- Spacer on the tail of a servo motor's shaft, turning with it at up to 6,000 rpm.
- Datum: rear face of the rear bearing's inner ring, which is 10 mm in bore and about 16 mm across.
- The resolver's rotor begins 5.25 mm behind that face; it is at least 17 mm across.
- The shaft's 10 mm journal runs 0.15 mm past the datum, then tapers to 9.5 mm by 0.95 mm.
- One M4 screw at the shaft's end clamps rotor, spacer and ring together, with up to 3 kN.
- The resolver reads its rotor magnetically, so loose iron beside it is unwelcome.

The gap sets the length at 5.25 mm. The bore is 10.1 mm rather than a fit on the 9.5 mm tail, because the sleeve must slip over the end of the journal to reach the bearing ring.

I make it 13.5 mm outside. That keeps it on the inner ring, well clear of the bearing's seal. With 0.3 mm chamfers each end face is flat between 10.7 and 12.9 mm, about 41 mm², so 3 kN presses on the resolver's rotor with 74 MPa. The bearing ring's own rounded corner takes up to 1 mm of its face, which leaves 12 to 12.9 mm, about 18 mm², and 170 MPa at that end. Soft 303 yields at 190 MPa or more, so it holds.

Austenitic 303 adds next to no magnetic path beside the resolver and turns easily. The sleeve is parted off from bar, and its second face is finished in soft jaws, since out-of-square ends would bend the clamped stack.

The part in build123d (millimetres):

```python
"""Resolver sleeve."""

from build123d import *

PLATE_T = 3
HOUSING_L = 58
TAIL_D = 9.5
BRACKET_AT = PLATE_T + HOUSING_L
CHAMBER_L = 20
REAR_BEARING = (10, 30, 9)  # 6200
BRAKE_SPIGOT_L = 1.2
BEARING_FLOAT = 0.05  # gap between the rear bearing and the spigot of the brake's core, which seats in the rear bracket's chamber
BRAKE_SEAT_AT = BRACKET_AT + CHAMBER_L
REAR_BEARING_AT = BRAKE_SEAT_AT + BRAKE_SPIGOT_L + BEARING_FLOAT
RESOLVER_AT = 96.5
SLEEVE_D = 13.5
SLEEVE_AT = REAR_BEARING_AT + REAR_BEARING[2]


def outline(points, plane=Plane.XY):
    """A polygon. A third number breaks that corner: a chamfer, or a radius if it is negative."""
    with BuildSketch(plane) as sketch:
        Polygon(*[p[:2] for p in points], align=None)
        for x, y, size in (p for p in points if len(p) > 2):
            corner = sketch.vertices().sort_by_distance((x, y, 0))[0]
            chamfer(corner, size) if size > 0 else fillet(corner, -size)
    return sketch.sketch


def half_section(points):
    """Half of a turned piece's section, from (radius, z) corners."""
    return outline(points, Plane.XZ)


def tube_section(bore, outside, length, edge):
    return [(bore / 2, 0, edge), (outside / 2, 0, edge), (outside / 2, length, edge), (bore / 2, length, edge)]


SLEEVE = tube_section(TAIL_D + 0.6, SLEEVE_D, RESOLVER_AT - SLEEVE_AT, 0.3)
section = SLEEVE

with BuildPart() as ring:
    revolve(half_section(section), Axis.Z)

result = ring.part
```
